A flexible copper strip carries current to the moving contact of a circuit breaker. Two bolts hold its moving end up against an aluminium clamp on the contact's stem. This part takes the threads of both bolts, below the strip.

- Bolts: M10 x 45, put in from above, 43 mm from the stem's axis and 24 mm apart. They pass a 2.5 mm spring washer, 25 mm of clamp and 6 mm of strip.
- Strip: soft copper, 48 mm wide, with 11 mm holes. Its flat underside runs from 32 to 53 mm from the stem's axis.
- The strip then loops round below. Its other leg stands 62 mm from the axis, which leaves little room for a spanner round the bolts' ends.
- Each bolt clamps with about 22 kN, and the copper must not be crushed.
- The joint moves with the contact, at up to 1.5 m/s, for 10,000 operations.
- Dry, sealed space. 1800 a year.

A loose nut is hard to hold inside the loop, so both threads are in one plate. Each bolt keeps it from turning while the other is tightened.

The plate also protects the copper. It is 20 x 48 mm, as wide as the strip, and bears on about 770 mm² beside the holes: 44,000 N / 770 mm² = 57 MPa. A plain M10 nut has chamfered corners and may bear on a face only 14.6 mm across: it would press with 22,000 N / 72 mm² = 306 MPa and sink in. Centred on the bolts, the plate reaches from 33 to 53 mm from the stem, so it stays 1 mm clear of the strip's bend.

The bolts have 45 - 2.5 - 25 - 6 = 11.5 mm left. A thickness of 10 mm uses nearly all of that and lets them come through by 1.5 mm. The threads are sheared with about 22,000 / (0.8 x π x 10 x 10) = 88 MPa, which S235 bears.

Current passes straight from clamp to strip, so the plate can be steel. It is sawn from flat bar, tapped twice and zinc-plated.

The part in build123d (millimetres):

```python
"""Link plate. The nut of both bolts at a flexible link's moving end.

The origin is the plate's middle, 43 mm from the stem's axis; x points away from the stem."""

from build123d import *

FLEX_W = 48
FLEX_BOLT_Y = 12
FLEX_PLATE_W, FLEX_PLATE_T = 20, 10
STANDING = (Align.CENTER, Align.CENTER, Align.MIN)
CENTRE = [(0, 0)]


def boss(d, z0, z1, at=CENTRE, mode=Mode.ADD):
    with Locations(*[(x, y, z0) for x, y in at]):
        Cylinder(d / 2, z1 - z0, align=STANDING, mode=mode)


def bore(d, z0, z1, at=CENTRE):
    boss(d, z0, z1, at, Mode.SUBTRACT)


def block(xs, ys, zs, mode=Mode.ADD):
    with Locations((min(xs), min(ys), min(zs))):
        Box(*(abs(b - a) for a, b in (xs, ys, zs)), align=Align.MIN, mode=mode)


def across(width, middle=0):
    return (middle - width / 2, middle + width / 2)


with BuildPart() as plate:
    block(across(FLEX_PLATE_W), across(FLEX_W), across(FLEX_PLATE_T))
    bore(10, *across(FLEX_PLATE_T), [(0, y) for y in across(2 * FLEX_BOLT_Y)])

result = plate.part
```
